The carriage of a measuring machine hangs round a beam on air pads. Two pads behind the beam press it against the front tracks. Design the arm that holds one such pad, hanging from the carriage's 20 mm deck.

Datum: the axis of the pad's stud, M12 x 1, which is level and square to the track. The deck's underside lies 110 mm above it. The arm's inner face is 30 mm from the track, and 35 mm are free beyond that face. A 6 mm shoulder screw passes freely 40 mm to one side of the stud, at the same height. The arm goes on last, from below, and must come off again.

The pad pushes with 1,200 N, and with up to 2,400 N when the carriage brakes. A little spring in the arm is welcome, because the air film is about 0.009 mm thick. Yearly need: 50.

The arm is a cantilever, 110 mm long, which should be stiff but not rigid. I take S235 flat bar, 80 x 20 mm, sawn to 134 mm.

At 2,400 N its root sees 264 N m, or about 50 MPa. Its rate is 3 x 210,000 x 53,300 / 110³ = 25 N per 0.001 mm. The preload bends it by 0.05 mm, so a few thousandths of error in the track hardly change the pad's force.

It must come off, so two M8 screws come down through the deck into blind threads in the top edge, 50 mm apart and 18 mm deep. They sit in the middle of the thickness, 10 mm from the edge about which the arm tips. Each then takes 264 / 0.010 / 2 = 13 kN, which well-tightened 8.8 screws just cover.

The stud's M12 x 1 thread runs through the full 20 mm. Beside it is a 7 mm hole for the shoulder screw, and the bar ends 24 mm below the stud's axis.

The model, in FreeCAD:

```python
"""X pad lug. The origin lies on the stud's axis, in one broad face of the bar; y runs up to the deck, and z along the stud, through the thickness."""

import math
import FreeCAD as App
import Part
from FreeCAD import Vector

CROSS = 350
CROSS_Z = 3060
REAR_TRACK_Z = 3320
SADDLE_RISE = 20
KEEPER_D = 6
STUD_D = 12
KEEPER_X = -40
PAD_LUG_X = (-55, 25)
PAD_LUG_END = 24
X_PAD_LUG_T = 20
DOWN = Vector(0, 0, -1)
FORE = Vector(0, -1, 0)
COARSE = {3: 0.5, 4: 0.7, 5: 0.8, 6: 1, 8: 1.25, 10: 1.5, 12: 1.75, 24: 3}
POINT = math.tan(math.radians(31))  # height of a drill's point, by its radius
CROSS_TOP = CROSS_Z + CROSS
X_DECK_Z = CROSS_TOP + SADDLE_RISE


def row(pitch, count, mid=0):
    return [mid + (k - (count - 1) / 2) * pitch for k in range(count)]


def drilled(d, spots, depth, along=DOWN):
    return [Part.makeCylinder(d / 2, depth, p, along) for p in spots]


def core_of(size, depth):
    """Diameter and full depth of the drill that goes before the tap."""
    pitch = COARSE[size]
    return round((size - pitch) * 10 + 0.01) / 10, depth + 2 * pitch


def tapped(size, spots, depth, along=DOWN):
    """Blind tapped holes, each with its core hole and the drill's point."""
    d, full = core_of(size, depth)
    holes = drilled(size, spots, depth, along) + drilled(d, spots, full, along)
    for p in spots:
        holes.append(Part.makeCone(d / 2, 0, d / 2 * POINT, p + along * full, along))
    return holes


def stud_holes(z, t):
    """Holes from height z in a wall for a track pad's stud and keeper."""
    return drilled(STUD_D, [Vector(0, 0, z)], t) + drilled(KEEPER_D + 1, [Vector(KEEPER_X, 0, z)], t)


X_PAD_LUG_H = X_DECK_Z - REAR_TRACK_Z
PAD_LUG_SCREWS = row(50, 2, sum(PAD_LUG_X) / 2)
height = X_PAD_LUG_H
t = X_PAD_LUG_T
holes = stud_holes(t, t) + tapped(8, [Vector(x, height, t / 2) for x in PAD_LUG_SCREWS], 18, FORE)

lug = Part.makeBox(PAD_LUG_X[1] - PAD_LUG_X[0], PAD_LUG_END + height, t, Vector(PAD_LUG_X[0], -PAD_LUG_END, 0))
for hole in holes:
    lug = lug.cut(hole)

result = lug.removeSplitter()
Part.show(result)
```
